At four points in the floor of a floating drone, the load of the keel outside has to pass to the battery tray inside without letting in the sea. Taking the floor's inner face as zero, the plastic floor is 3 mm thick with an 11 mm hole, the tray's 3.04 mm sheet lies with its underside at +14 mm, and the keel's saddle has an 11.8 mm bore that reaches down to -13.5 mm. An M5 x 10 screw comes down through the tray, and an M5 x 60 comes up through the saddle with its tip at -1.4 mm. Each point pulls with about 75 N in a hard landing. The job takes 96 pieces a year.

A bolt straight through the floor would need a seal on its thread. Here the part itself fills the hole, and both threads are blind, so water that creeps up the lower screw ends in solid metal.

It is turned from 19.05 mm 6061 bar. The body is 14 mm high and carries the tray; its shoulder gives 190 mm² round the hole for marine sealant. Below it, a 10.9 mm pilot passes the floor and stands 9.5 mm into the saddle's bore, so it also locates the keel, to within 0.45 mm.

The lower thread is 12.3 mm deep and holds 11 mm of screw; the upper one is 8.2 mm deep and holds 7 mm. With their core holes they leave about 3.6 mm of metal between them. Both threads are far stronger than 75 N asks.

The part in OpenSCAD (millimetres):

```openscad
// Keel spacer. Its pilot passes the hull and locates the saddle; both threads are blind, so no water passes.

$fn = 96;

THREAD_D = 5;
PITCH = 0.8;
KEEL_D = 19.05;
KEEL_H = 14;
KEEL_PILOT = [10.9, 12.5];
KEEL_THREADS = [12.3, 8.2];
eps = 0.01;

// Drills down from the origin.
module hole(d, depth) {
    translate([0, 0, -depth])
        cylinder(d = d, h = depth + eps);
}

// A blind thread, with its core hole 1.5 pitches deeper.
module tapped(d, depth) {
    hole(d, depth);
    hole(d - PITCH, depth + 1.5 * PITCH);
}

// From the lower end up.
function keel_pilot() =
    let (r = KEEL_PILOT[0] / 2, low = -KEEL_PILOT[1])
    [[r - 0.5, low], [r, low + 0.5], [r, 0], [KEEL_D / 2, 0]];

module post() {
    difference() {
        rotate_extrude()
            polygon(concat(
                [[0, -KEEL_PILOT[1]]],
                keel_pilot(),
                [
                    [KEEL_D / 2, KEEL_H - 0.5],
                    [KEEL_D / 2 - 0.5, KEEL_H],
                    [0, KEEL_H]
                ]
            ));

        translate([0, 0, -KEEL_PILOT[1]])
            rotate([180, 0, 0])
                tapped(THREAD_D, KEEL_THREADS[0]);

        translate([0, 0, KEEL_H])
            tapped(THREAD_D, KEEL_THREADS[1]);
    }
}

post();
```
